Each finger of a prosthetic hand has a screw drive, and this body holds it together, bolts to the palm's chassis and carries the knuckle; 1,200 are needed a year. From the motor's face on the screw's axis (x forward, z up), it takes a 10 mm motor, 37 mm long and 9.5 mm up, with a 4 mm pilot and two M1.6 threads 3.3 mm to either side of its axis and 1.9 mm below it; a 9 mm thrust bearing whose front face is at x −0.5; an M8 × 0.5 bush to x 2.4; and a 6 mm pushrod with a 7.3 mm nut, flat 3 mm below the axis, whose front stops at x 19.3. M2 screws come from below at x 17 and 31, onto seats at z −5.5; the knuckle's mortise, 7.2 mm wide, has cross pins of 3 and 2 mm at x 43.9, z 5.8 and 10.6; drives stand 18 mm apart at the knuckles and 16 mm at the motor plates, and the screw's static pull reaches 540 N.

Bearing, bush and pushrod must share one axis, so everything is cut in one piece of 7075-T6, with those bores made in one set-up from the rear.

A 3 mm motor plate has an open slot, so the motor drops in from above with its lead on. Ahead of it runs a trough, 8.6 mm wide inside, whose floor 3.1 mm below the axis keeps the nut from turning. The bush's thread has a 7.5 mm core, so the 7.3 mm nut passes before the bush goes in.

The pull runs through the trough about 3.2 mm off its centre. At the relief beside the guide, where the walls thin to 0.8 mm, 540 N gives roughly 110 MPa, well inside this alloy.

The guide starts at x 19.3, where its face is the nut's stop, and bears on the rod for up to 18.7 mm. Its mouth opens to 6.5 mm for the drive link. A tenon 6.8 mm wide rises into the mortise; the two reamed pins locate the knuckle.

The part in build123d (millimetres):

```python
"""Drive housing."""

import cmath
import math
from build123d import *

RUN = 0.03  # play of the motor's pilot and of the thrust bearing in their seats
M2_CLEAR = 2.2
M2_SINK = 4.48
MODULE = 0.5
PINION_TEETH = 17
WHEEL_TEETH = 21
MOTOR_Z = MODULE * (PINION_TEETH + WHEEL_TEETH) / 2
MOTOR_PILOT = 4
MOTOR_SCREWS, MOTOR_SCREW_HOLE, MOTOR_SCREW_HEAD = [(-3.3, -1.9), (3.3, -1.9)], 1.7, 3  # from the motor's axis
THRUST_BEARING, THRUST_X = (4, 9, 4), -4.5  # F4-9M
SCREW_BUSH_D = 8
SCREW_BUSH_PITCH = 0.5
SCREW_BUSH_TAPPED = (4.2, 5.1)
MOTOR_PLATE_T, MOTOR_PLATE_W, MOTOR_PLATE_TOP, BUSH_WEB, BUSH_WEB_TOP = 3, 11, 11.5, 2.2, 4.4
BEVEL_TOP = -3.25
HOUSING_W, HOUSING_UNDER, RAIL_TOP, GUIDE_FROM, GUIDE_TOP = 8.4, -5.5, -3.1, 19.3, 3.8
TROUGH_W, TROUGH_R, TROUGH_TOP, TROUGH_END, TROUGH_RELIEF = 8.6, 2, 1.7, 20.5, 2.5
GUIDE_D = 6
NUT_D = 7.3
NUT_BEVEL = 0.2
LINK_PIN = 2
LINK_MOUTH = (6.5, 2.5)
FINGER_DRIVE = (-52.5, 0, -7)
FINGER_GUIDE_TO = 40.5
FINGER_FEET = (17, 31)
TENON_W = 6.8
TENON_TOP = 6
TENON_REAR = -15.2
TENON_FRONT = -6.2
CAP_SCREW = (-8.6, -1.2)
CAP_DOWEL = (-8.6, 3.6)
CAP_PIN = 3
TO_BACK = Rot(0, -90, 0)
LOW = (Align.CENTER, Align.CENTER, Align.MIN)
HIGH = (Align.CENTER, Align.CENTER, Align.MAX)


def closed(marks):
    """A face through sharp corners (one point) and arcs (three points)."""
    edges = []
    for mark, following in zip(marks, marks[1:] + marks[:1]):
        if len(mark) == 3:
            edges.append(Edge.make_three_point_arc(*((p.real, p.imag) for p in mark)))
        if abs(following[0] - mark[-1]) > 1e-6:
            edges.append(Edge.make_line((mark[-1].real, mark[-1].imag), (following[0].real, following[0].imag)))
    face = Face(Wire(edges))
    return face if face.normal_at().Z > 0 else -face


class Outline(BaseSketchObject):
    """A polygon through corners (u, v), or (u, v, radius) where they are rounded."""

    def __init__(self, corners, mode=Mode.ADD):
        points, marks = [complex(*c[:2]) for c in corners], []
        for before, p, after, corner in zip(points[-1:] + points, points, points[1:] + points[:1], corners):
            a, b = (before - p) / abs(before - p), (after - p) / abs(after - p)
            half, r = abs(cmath.phase(a / b)) / 2, sum(corner[2:])
            marks.append((p + a * r / math.tan(half), p + (a + b) / abs(a + b) * (r / math.sin(half) - r), p + b * r / math.tan(half)) if r else (p,))
        super().__init__(closed(marks), mode=mode)


class Belt(BaseSketchObject):
    """The outline that runs anticlockwise round circles (u, v, radius); a negative radius is a hollow."""

    def __init__(self, circles, mode=Mode.ADD):
        normals, marks = [], []
        for (u, v, r), (u2, v2, r2) in zip(circles, circles[1:] + circles[:1]):
            span = complex(u2 - u, v2 - v)
            normals.append(cmath.phase(span) - math.acos((r - r2) / abs(span)))
        for (u, v, r), a, b in zip(circles, normals[-1:] + normals, normals):
            wrap = (b - a) % math.tau if r > 0 else -((a - b) % math.tau)
            marks.append(tuple(complex(u, v) + cmath.rect(r, a + wrap * k / 2) for k in range(3 if r else 1)))
        super().__init__(closed(marks), mode=mode)


def span(u0, u1, v0, v1, r=0):
    """The corners of a rectangle between limits."""
    return [(u0, v0, r), (u1, v0, r), (u1, v1, r), (u0, v1, r)]


def side(y=0):
    """The sketch plane (x, z) at y; it faces -Y."""
    return Plane.XZ.offset(-y)


def across(x=0):
    """The sketch plane (y, z) at x; it faces +X."""
    return Plane.YZ.offset(x)


def turned(profile, mode=Mode.ADD):
    """Revolves corners (x, radius) about X."""
    with BuildSketch() as half:
        Outline(profile)
    revolve(half.sketch, Axis.X, mode=mode)


def drilled(place, points, d, depth, point=False):
    """Holes that go in at a plane or place, against its z; a blind one may end in the drill's point."""
    with Locations(place), Locations(*points):
        Cylinder(d / 2, depth, align=HIGH, mode=Mode.SUBTRACT)
        if point:
            with Locations((0, 0, -depth)):
                Cone(0, d / 2, d / 2 / math.tan(math.radians(70)), align=HIGH, mode=Mode.SUBTRACT)


def tapped(place, points, d, pitch, depth, drill_depth):
    drilled(place, points, d, depth)
    drilled(place, points, d - pitch, drill_depth, point=True)


def cross_holes(points, d):
    """Holes along Y, right through."""
    drilled(side(-50), points, d, 100)


def countersunk(places, depth, well=0, d=M2_CLEAR, head=M2_SINK):
    """Seats for countersunk screws whose heads lie at these places, at the foot of a well."""
    with Locations(*places):
        Cylinder(d / 2, depth, align=HIGH, mode=Mode.SUBTRACT)
        Cone(0, head / 2, head / 2, align=HIGH, mode=Mode.SUBTRACT)
        if well:
            Cylinder(head / 2 + 0.15, well, align=LOW, mode=Mode.SUBTRACT)


def prism(corners, plane=Plane.XY, reach=60):
    """A cutting body: an outline drawn out to both sides of its plane."""
    with BuildPart() as tool:
        with BuildSketch(plane):
            Outline(corners)
        extrude(amount=reach, both=True)
    return tool.part


MOTOR_PLATE = [(-HOUSING_W / 2, HOUSING_UNDER), (HOUSING_W / 2, HOUSING_UNDER), (MOTOR_PLATE_W / 2, BEVEL_TOP), (MOTOR_PLATE_W / 2, MOTOR_PLATE_TOP, 2),
               (-MOTOR_PLATE_W / 2, MOTOR_PLATE_TOP, 2), (-MOTOR_PLATE_W / 2, BEVEL_TOP)]
MOTOR_SCREW_SEATS = [Pos(-MOTOR_PLATE_T, y, MOTOR_Z + z) * TO_BACK for y, z in MOTOR_SCREWS]


def drive_frame(trough_to, guide_to, feet):
    """Motor plate, the trough whose walls carry the thrust and on whose floor the nut's flat rides, and the pushrod's guide."""
    with BuildPart() as frame:
        with BuildSketch(across(-MOTOR_PLATE_T)):
            Outline(MOTOR_PLATE)
            Belt([(0, z, (MOTOR_PILOT + RUN) / 2) for z in (MOTOR_Z, 20)], mode=Mode.SUBTRACT)  # the motor's pilot drops in here, with its lead on
        extrude(amount=MOTOR_PLATE_T + trough_to)
        with BuildSketch(side()):
            Outline([(0, 20), (0, BUSH_WEB_TOP), (BUSH_WEB, BUSH_WEB_TOP), (BUSH_WEB, TROUGH_TOP, TROUGH_R), (GUIDE_FROM, TROUGH_TOP, TROUGH_R), (GUIDE_FROM, GUIDE_TOP), (guide_to, GUIDE_TOP), (guide_to, 20)])
        extrude(amount=MOTOR_PLATE_W, both=True, mode=Mode.SUBTRACT)
        add(prism(span(GUIDE_FROM, guide_to, HOUSING_UNDER, GUIDE_TOP), side(), HOUSING_W / 2))
        with BuildSketch(Plane.XY.offset(RAIL_TOP)):
            Outline(span(BUSH_WEB, GUIDE_FROM, -TROUGH_W / 2, TROUGH_W / 2, TROUGH_R))
            with Locations((GUIDE_FROM - TROUGH_RELIEF / 2, 0)):
                SlotCenterToCenter(NUT_D - 2 * NUT_BEVEL, TROUGH_RELIEF, rotation=90)  # clears the corners, so that the nut stops flat on the guide
        extrude(amount=GUIDE_TOP - RAIL_TOP, mode=Mode.SUBTRACT)
        seat, shoulder = (THRUST_BEARING[1] + RUN) / 2, THRUST_X + THRUST_BEARING[2]
        turned([(-MOTOR_PLATE_T, 0), (-MOTOR_PLATE_T, seat + 0.3), (0.3 - MOTOR_PLATE_T, seat), (shoulder, seat), (shoulder, 0)], Mode.SUBTRACT)
        tapped(Pos(shoulder, 0, 0) * TO_BACK, [(0, 0)], SCREW_BUSH_D, SCREW_BUSH_PITCH, *SCREW_BUSH_TAPPED)  # the nut passes before the bush goes in
        drilled(across(guide_to), [(0, 0)], GUIDE_D, guide_to - GUIDE_FROM + 1)
        countersunk(MOTOR_SCREW_SEATS, MOTOR_PLATE_T, d=MOTOR_SCREW_HOLE, head=MOTOR_SCREW_HEAD)
        drilled(Plane.XY.offset(-1), [(x, 0) for x in feet], 2, -HOUSING_UNDER)
    return frame.part


x, _, z = FINGER_DRIVE
with BuildPart() as housing:
    add(drive_frame(TROUGH_END, FINGER_GUIDE_TO, FINGER_FEET))
    with BuildSketch(side(TENON_W / 2)):  # the tenon in the knuckle
        Outline([(TENON_REAR - x, GUIDE_TOP - 0.5), (TENON_FRONT - x, GUIDE_TOP - 0.5, 2), (TENON_FRONT - x, TENON_TOP - z, 2), (TENON_REAR - x, TENON_TOP - z, 3)])
    extrude(amount=TENON_W)
    drilled(across(-x), [(0, 0)], LINK_MOUTH[0], LINK_MOUTH[1] - x - FINGER_GUIDE_TO)  # room for the drive link
    cross_holes([(CAP_SCREW[0] - x, CAP_SCREW[1] - z)], CAP_PIN)
    cross_holes([(CAP_DOWEL[0] - x, CAP_DOWEL[1] - z)], LINK_PIN)

result = housing.part
```
